This is the fixed part of a drone's outrunner motor: it carries the stator and both shaft bearings. We need 1,200 a year. Heights are from the top of the mounting plate.

- **Plate:** M3 clearance holes at ±9.5 mm on x and ±12.5 mm on y, and a 10 mm hole in the middle.
- **Bearings:** two, 4 x 9 x 4 mm, with their outer faces at 0 and 24 mm. A clip on the shaft bears on the lower one from below, a shaft collar on the upper one from above.
- **Stator:** 12 mm bore, from 9.5 to 23.5 mm. Its coils start at 7 mm high and 8.1 mm radius.
- **Rotor:** a 35 mm ring turns above 7 mm.
- **Leads:** three, in a bundle 4.2 mm wide and 3.9 mm high, leaving at 55° from x, centred 4 mm up.

Propeller thrust pulls the shaft up with 12 N; the torque is 0.25 N m. Keep it light.

Both bearings must run on one axis, so the part is turned from 7075-T6 bar, then drilled, tapped and slotted.

Each bearing is pressed from its own end into an 8.99 mm seat and stops on a shoulder, where the bore narrows to 7.8 mm. Thrust pulls the clip and the lower bearing up onto its shoulder; a downward push seats the upper one.

The stator stands on a 14 mm collar at 9.5 mm and is pressed on a 12.05 mm tube. Above 19.5 mm the tube drops to 11.9 mm, so the press doesn't squeeze the upper bearing's seat.

The 35 mm flange is 6 mm high, 1 mm under the rotor, and gives the M3 screws 6 mm of thread. The leads leave through a slot 6.4 mm wide and 4 mm deep between two of the screws. Three 7 mm windows in the other quadrants take out mass.

The part in build123d (millimetres):

```python
"""Motor base."""

from math import cos, radians, sin
from build123d import *

MOTOR_D, BASE_H = 35, 6
MOTOR_HOLES = [(9.5, 0), (-9.5, 0), (0, 12.5), (0, -12.5)]  # M3 at 19 and 25, the standard face of 35 mm motors
LEAD_ANGLE = 55
LEAD_SLOT_W = 6.4
LEAD_SLOT_Z = 2
LEAD_SLOT_R = 7.5
BASE_WINDOW_D, BASE_WINDOW_R, BASE_WINDOW_ANGLES = 7, 12, (135, 225, 315)
STATOR_BORE = 12
STATOR_Z = 9.5
MOTOR_BEARING = (4, 5.6, 9, 4)  # 684ZZ, shielded: bore, inner ring, outside, width
BEARING_Z, TUBE_TOP, TUBE_BORE = (0, 20), 24, 7.8
TUBE_RELIEF_D, TUBE_RELIEF_Z = 11.9, 19.5  # keeps the stator's press off the upper bearing
STATOR_PRESS = 0.05
BEARING_PRESS = 0.01


def polar(r, angle):
    return r * cos(radians(angle)), r * sin(radians(angle))


BASE_WINDOWS = [polar(BASE_WINDOW_R, a) for a in BASE_WINDOW_ANGLES]


def half_section(points):
    """The half section of a round piece, from (radius, height)."""
    with BuildSketch(Plane.XZ) as sketch:
        Polygon(*points, align=None)
    return sketch.sketch


r, seat, tube, shoulder = MOTOR_D / 2, (MOTOR_BEARING[2] - BEARING_PRESS) / 2, (STATOR_BORE + STATOR_PRESS) / 2, STATOR_BORE / 2 + 1
lower, upper, relief = BEARING_Z[0] + MOTOR_BEARING[3], BEARING_Z[1], TUBE_RELIEF_D / 2
with BuildPart() as part:
    revolve(half_section([(seat + 0.3, 0), (r - 1, 0), (r, 1), (r, BASE_H), (shoulder, BASE_H), (shoulder, STATOR_Z), (tube, STATOR_Z),
                          (tube, TUBE_RELIEF_Z - 0.5), (relief, TUBE_RELIEF_Z), (relief, TUBE_TOP - 0.3), (relief - 0.3, TUBE_TOP),
                          (seat + 0.3, TUBE_TOP), (seat, TUBE_TOP - 0.3), (seat, upper), (TUBE_BORE / 2, upper), (TUBE_BORE / 2, lower),
                          (seat, lower), (seat, 0.3)]), Axis.Z)
    with Locations(*MOTOR_HOLES):
        Hole(3 / 2)
    with Locations(*BASE_WINDOWS):
        Hole(BASE_WINDOW_D / 2)
    with BuildSketch(Plane.XY.offset(LEAD_SLOT_Z)):  # way out for the three leads
        with PolarLocations(r, 1, start_angle=LEAD_ANGLE):
            SlotOverall(2 * (r - LEAD_SLOT_R), LEAD_SLOT_W)
    extrude(amount=BASE_H - LEAD_SLOT_Z, mode=Mode.SUBTRACT)

result = part.part
```
